Inside the hinge of an aircraft's folding front arm, this cam turns with the arm and gives it two resting places. Heights count from the hinge flange's seat.

- The arm folds 115° between fixed stops and must be pressed onto its stop at both ends.
- A sprung follower pushes up from below with 52 to 87 N. It has two opposite lobes with tips 14° wide at 9.2 mm height, and flanks that fall 1 mm in 19°. It can be pushed down by 0.8 mm and has 1.4° of play.
- Socket in the arm: 8.88 mm round with two flats 7.6 mm apart, up to 11.9 mm. Halfway through the fold the lobes line up parallel with these flats.
- A 4.4 mm shaft passes through. A 6 mm clip on it, at 11.9 mm, takes the spring's thrust.
- The same piece should serve left and right; 800,000 a year.

To press the arm on both stops, the detents have to lie beyond them. I set the two pairs of grooves 125° apart for a 115° fold, which is 5° past each stop. There the follower stands 5/19 = 0.26 mm up its flank and keeps pushing.

The flats are 7.56 mm apart, 0.02 mm free on each side in the socket. That is about half a degree of play, and with the follower's 1.4° it leaves some 3° of the lead.

The grooves lie evenly about the flats, so one piece fits both arms. They copy the lobes' flanks and are 0.15 mm deeper than the lobes reach, so contact stays on the flanks. The ring is 3.5 mm high, from 8.4 mm up to the clip, and its upper edge has a 0.3 mm lead-in for the socket.

Metal injection moulding in 420 steel forms the grooves directly, and hardening protects them. Two narrow flats at the ends give the gate a place that touches nothing.

The part in CadQuery (millimetres):

```python
"""Front arm cam."""

import math
import cadquery as cq

FRONT_FOLD = 115
CAM_Z = 9.2
CAM_LIFT = 0.8
CAM_R = 4.3
CAM_TOP = 11.9
CAM_FLATS = 7.6
LOBE = 7
FLANK = 19
CAM_LEAD = 5
KEY_D = 4.4
LEAD_IN = 0.3
FRONT_CAM_FIT = -0.02


def polar(r, angle, centre=(0, 0)):
    return centre[0] + r * math.cos(math.radians(angle)), centre[1] + r * math.sin(math.radians(angle))


def cam_lobes(heading):
    """Two opposite lobes with radial flanks; the arm cam's grooves have the same shape."""
    fan = lambda z: [polar(r, heading + s * (LOBE + FLANK * (CAM_Z - z))) for r, s in ((1.2, -1), (6, -1), (6, 1), (1.2, 1))]
    z0, z1 = CAM_Z - CAM_LIFT - 0.25, CAM_Z + 0.15
    lobe = (
        cq.Workplane("XY", origin=(0, 0, z0))
        .polyline(fan(z0)).close()
        .workplane(offset=z1 - z0)
        .polyline(fan(z1)).close()
        .loft(ruled=True)
    )
    return [lobe, lobe.rotate((0, 0, 0), (0, 0, 1), 180)]


def arm_cam(fit, *grooves):
    """Greased, it lets go of the arm at about 0.45 N m and pulls it home with 0.12."""
    r, flat, low = CAM_R + 0.1, CAM_FLATS / 2 + fit, CAM_Z - CAM_LIFT
    base = cq.Workplane("XY", origin=(0, 0, low))
    # the wide flats key it, a narrow one takes the gate
    flats = (
        base.box(2 * CAM_R, 2 * flat, CAM_TOP - low, centered=(True, True, False))
        .edges("|X and >Z").chamfer(LEAD_IN)
    )
    cam = (
        base.circle(r).extrude(CAM_TOP - low)
        .faces(">Z").edges().chamfer(LEAD_IN)
        .intersect(flats)
        .cut(cq.Workplane("XY").circle((KEY_D + 0.1) / 2).extrude(20))
    )
    for heading in grooves:
        for lobe in cam_lobes(heading):
            cam = cam.cut(lobe)
    return cam


result = arm_cam(FRONT_CAM_FIT, *(s * (FRONT_FOLD / 2 + CAM_LEAD) for s in (1, -1)))
```
